The base of a medical robot arm is wrapped in a springy plastic wall, 3 mm thick and 121 mm in inside radius, which is split from top to bottom. Something inside must hold the two ends together, yet let a technician part them from outside with a hex key. M3 x 8 screws come through the wall 4° to each side of the split, 50 and 114 mm above the cart. The wall's locating lips fill the inside up to 33 mm and again from 131 mm, and the corner of an electronics tray stands 112 mm from the base's axis, 3.4° beside the split. Threads must bear repeated opening. 100 of them a year.

Both ends of the wall have to meet on one smooth curve, so the part is a piece of ring that fits the 121 mm inside radius. It spans 16°, about 34 mm, which gives each end a 17 mm bearing.

It runs from 36 to 128 mm in height and so stays 3 mm clear of both lips. A thickness of 6.5 mm puts its inner face at 114.5 mm, nearly 3 mm from the tray's corner.

Threads cut in plastic would wear with repeated opening. Four 4 mm holes therefore take M3 inserts 5 mm long, melted in from the inner face. The screws pull them toward the wall, not out of the strap, and engage 3.5 mm of thread.

Black PA12 printed from powder suits this small curved block at 100 a year.

The model, in CadQuery:

```python
"""Seam strap. Closes the black band from inside"""

import math
import cadquery as cq

DRUM_WALL = 3
BAND = 248


def polar(radius, angle):
    return radius * math.cos(math.radians(angle)), radius * math.sin(math.radians(angle))


def radial(angle, radius, z):
    """A place on a round face, its z pointing outward."""
    return cq.Plane(origin=(*polar(radius, angle), z), xDir=(0, 0, 1), normal=(*polar(1, angle), 0))


BAND_KEY_ANGLE = 150

SEAM_STRAP_THICKNESS = 6.5
SEAM_STRAP_SPAN = 16
SEAM_STRAP_BOTTOM = 36
SEAM_STRAP_TOP = 128
SEAM_STRAP_SCREW_ANGLE = 4
SEAM_STRAP_SCREW_HEIGHTS = (50, 114)


def seam_screws():
    """Angle and height of each."""
    return [(BAND_KEY_ANGLE + side * SEAM_STRAP_SCREW_ANGLE, z) for side in (-1, 1) for z in SEAM_STRAP_SCREW_HEIGHTS]


SEAM_INSERT_THREAD = 3

outside = BAND / 2 - DRUM_WALL
inside = outside - SEAM_STRAP_THICKNESS
start = BAND_KEY_ANGLE - SEAM_STRAP_SPAN / 2
end = BAND_KEY_ANGLE + SEAM_STRAP_SPAN / 2

strap = (
    cq.Workplane("XY", origin=(0, 0, SEAM_STRAP_BOTTOM))
    .moveTo(*polar(inside, start))
    .lineTo(*polar(outside, start))
    .threePointArc(polar(outside, BAND_KEY_ANGLE), polar(outside, end))
    .lineTo(*polar(inside, end))
    .threePointArc(polar(inside, BAND_KEY_ANGLE), polar(inside, start))
    .close()
    .extrude(SEAM_STRAP_TOP - SEAM_STRAP_BOTTOM)
)
for angle, z in seam_screws():
    strap = strap.cut(
        cq.Workplane(radial(angle, BAND / 2, z))
        .circle(SEAM_INSERT_THREAD / 2 + 0.5)
        .extrude(-2 * SEAM_STRAP_THICKNESS)
    )

result = strap
```
